Two castors at each end of a refrigerator's base, front and rear, need a solid anchorage above the 1 mm base sheet, buried in foam. Taking x from the cabinet's centre and y from its front face, the front castors' M12 x 25 stems stand at x ±282, y 68; the rear ones are as far from the back. The door's bottom hinge, a 10 mm bracket under the base, is held by three M6 x 20 screws at x 326, y 34, 62 and 90. The base is 686 mm wide inside, a welded lap takes its first 20 mm at the front, and 58 mm of height is free. One castor may carry 1,350 N, and the door hangs 176 N on the hinge. There are 3,000 cabinets a year.

One bar across the cabinet can hold two castors and the hinge, so their spacing is set by drilling and not by welding. It is S235 flat bar, 680 x 80 x 12 mm, cut, drilled, tapped and zinc-plated.

The thickness comes from the threads. The M12 stem gets 12 mm, nearly seven turns. The M6 screws have 9 mm left after bracket and sheet, nine turns. The width of 80 mm leaves 9 mm of steel outside the outer hinge holes, and spreads the load: 1,350 N over half the bar is 1,350 / (340 x 80) = 0.05 MPa on the foam on average, and more near the castor. Rigid foam stands about 0.2 MPa.

The two castor holes lie at equal distances from the middle of the bar's length. Turned half round, the same bar therefore fits the rear castors, and its three M6 holes there stay empty. That saves a second part.

CAD program (OpenSCAD, mm):

```openscad
// Castor rail. The origin is the middle of its underside, which lies on the base sheet; for the front bar that is x 0, y 62 in the cabinet.

$fn = 96;

castor_x = 282;
castor_y = 68;
castor_rail = [680, 80, 12];
castor_rail_y = 62;
hinge_x = 326;
hinge_ys = [34, 62, 90];
// x, y, diameter
castor_rail_taps = [
    for (s = [-1, 1]) [s * castor_x, castor_y - castor_rail_y, 12],
    for (y = hinge_ys) [hinge_x, y - castor_rail_y, 6]
];
eps = 0.01;

module plate(size, holes) {
    difference() {
        translate([-size[0] / 2, -size[1] / 2, 0])
            cube(size);
        for (h = holes)
            translate([h[0], h[1], -eps])
                cylinder(d = h[2], h = size[2] + 2 * eps);
    }
}

plate(castor_rail, castor_rail_taps);
```
